A 3.97 mm steel rod leaves a 7 bar air cylinder through this bush, which guides it, holds its 3.8 × 1 O-ring and stops the piston's upward stroke. From the underside of the cylinder roof, the datum, the roof is 2.18 mm thick with a 6 H7 hole; the piston must stop 3.1 mm below, with a cup 7.6 mm wide and 2.9 mm deep closing round the bush, and the rod's 5 mm eye comes down to 3.56 mm above. The piston presses on it with 79 N, strikes harder when the air lines are fully open, and the rod can tilt with 285 N·mm. Grease is renewed only at seal changes, when the O-ring is picked out from below; 500 are needed a year.

Tilt is the hard case, so 3.4 mm of the 5.6 mm length is bearing. The tilt puts 6 × 285 / (4 × 3.4²) = 37 MPa on its ends, which greased phosphor bronze takes. Bearing, seal groove, seat and shoulder are turned in one chucking, so rod and seat stay in line.

The 6.02 mm shank is pressed into the roof from below. The 7.3 mm head seats against the roof, and both air pressure and the landing piston push it home. Since r6 in H7 may leave only 0.003 mm of interference, anaerobic retaining compound locks the shank and seals it against the air. The head hangs 3.1 mm down and has 0.15 mm of room all round in the piston's cup. 

The O-ring sits at the lower end in a groove 5.7 mm across and 1.25 mm wide, behind a lip of 5.1 mm. The lip is low enough to push the ring straight in and pick it out again. A wide cone at the top leads the rod in.

CAD program (build123d, mm):

```python
"""Rod bush. z = 0 is the end that stops the piston."""

from build123d import *

EDGE = 0.2  # edge break at the lower end
LEAD = 0.3  # lead-in of bores and shaft ends
ROD_D = 4
ROD_GROOVE_D = 5.7
ROD_GROOVE_W = 1.25
CUP_DEPTH = 2.9
HEADROOM = 0.2  # left over the piston for the air
BUSH_D, BUSH_TIGHT, BUSH_SHANK_L, BUSH_HEAD_D = 6, 0.02, 2.5, 7.3  # r6 in H7
BUSH_TAPER, BUSH_MOUTH = 0.1, 0.5  # lead-ins for the seat and for the rod
LIP_D, LIP_T = 5.1, 0.45  # the rod seal is pushed straight in past this low lip
BUSH_HEAD_L = CUP_DEPTH + HEADROOM
BUSH_L = BUSH_HEAD_L + BUSH_SHANK_L
UP = (Align.CENTER, Align.CENTER, Align.MIN)

shank = (BUSH_D + BUSH_TIGHT) / 2
with BuildPart() as bush:
    Cylinder(BUSH_HEAD_D / 2, BUSH_HEAD_L, align=UP)
    chamfer(bush.edges().sort_by(Axis.Z)[0], EDGE)
    Cylinder(shank, BUSH_L - LEAD, align=UP)
    with Locations((0, 0, BUSH_L - LEAD)):
        Cone(shank, shank - BUSH_TAPER, LEAD, align=UP)
    # Bearing
    with Locations((0, 0, BUSH_L)):
        CounterSinkHole(ROD_D / 2, ROD_D / 2 + BUSH_MOUTH, BUSH_L, 90)
    # Lip and seal groove
    with Locations(Location((0, 0, 0), (180, 0, 0))):
        CounterSinkHole(LIP_D / 2, LIP_D / 2 + EDGE, LIP_T, 90)
    with Locations((0, 0, LIP_T)):
        Cylinder(ROD_GROOVE_D / 2, ROD_GROOVE_W, align=UP, mode=Mode.SUBTRACT)

result = bush.part
```
